A link pushes this crank with up to 360 N, and the crank turns a breaker's contact rotors through two 5.9 mm rods. Taking its pivot, a fixed 6.5 mm stud, as datum, the rods lie opposite each other at 17 mm radius, and the link's stud, with a 4.5 mm tail, sits at 18 mm radius, 77° round from one rod; in the open position the crank comes to rest on another fixed 6.5 mm stud, 14 mm along the line of rods toward the other rod and 9.75 mm off it, on the side away from the link. Between link and side frame there are 3.1 mm for it; where the link's stud swings, the frame is cut away, which leaves room for the stud's riveted head, 1.3 mm high. 20,000 are needed a year.

Everything happens in one plane and the gap is 3.1 mm, so the crank is a flat blank of 2.5 mm steel with 0.3 mm free on either side.

Its outline is the triangle through the two rods and the link's stud, grown by 6.5 mm. That puts the straight edge behind the rods exactly where the stop stud touches it: 9.75 − 3.25 = 6.5 mm. The same margin leaves 3.5 mm of steel round the rod holes and 3.2 mm beside the pivot.

The rod holes are reamed to 6.0 mm, because play there would let the rotors lag. The link's torque is 360 × 18 = 6.5 N m at most, or 190 N on each rod. Over 6 × 2.5 mm that bears with 13 MPa. The pivot hole is 6.6 mm and runs on its stud. The link's stud is riveted into a 4.6 mm hole.

The model, in OpenSCAD:

```openscad
// Crank.

$fn = 96;

ROD_D = 6;
COUPLING = [-10.4, 13.4];
TILT = 15;
SHEET = 2.5;
CRANK_R = 18;
CRANK_ANGLE = 40;
CRANK_RIM = 6.5;
RUN = 0.1;
STUD_D = 6.5;
STUD_TAIL = 4.5;

function turned(point, angle) = [
    point[0] * cos(angle) - point[1] * sin(angle),
    point[0] * sin(angle) + point[1] * cos(angle)
];

pin = turned([CRANK_R, 0], CRANK_ANGLE);
rods = [for (a = [0, 180]) turned(COUPLING, TILT + a)];

module crank() {
    offset(r = CRANK_RIM)
        polygon([rods[0], rods[1], pin]);
}

linear_extrude(height = SHEET)
    difference() {
        crank();
        for (p = rods)
            translate(p) circle(d = ROD_D);
        translate(pin) circle(d = STUD_TAIL + RUN);
        circle(d = STUD_D + RUN);
    }
```
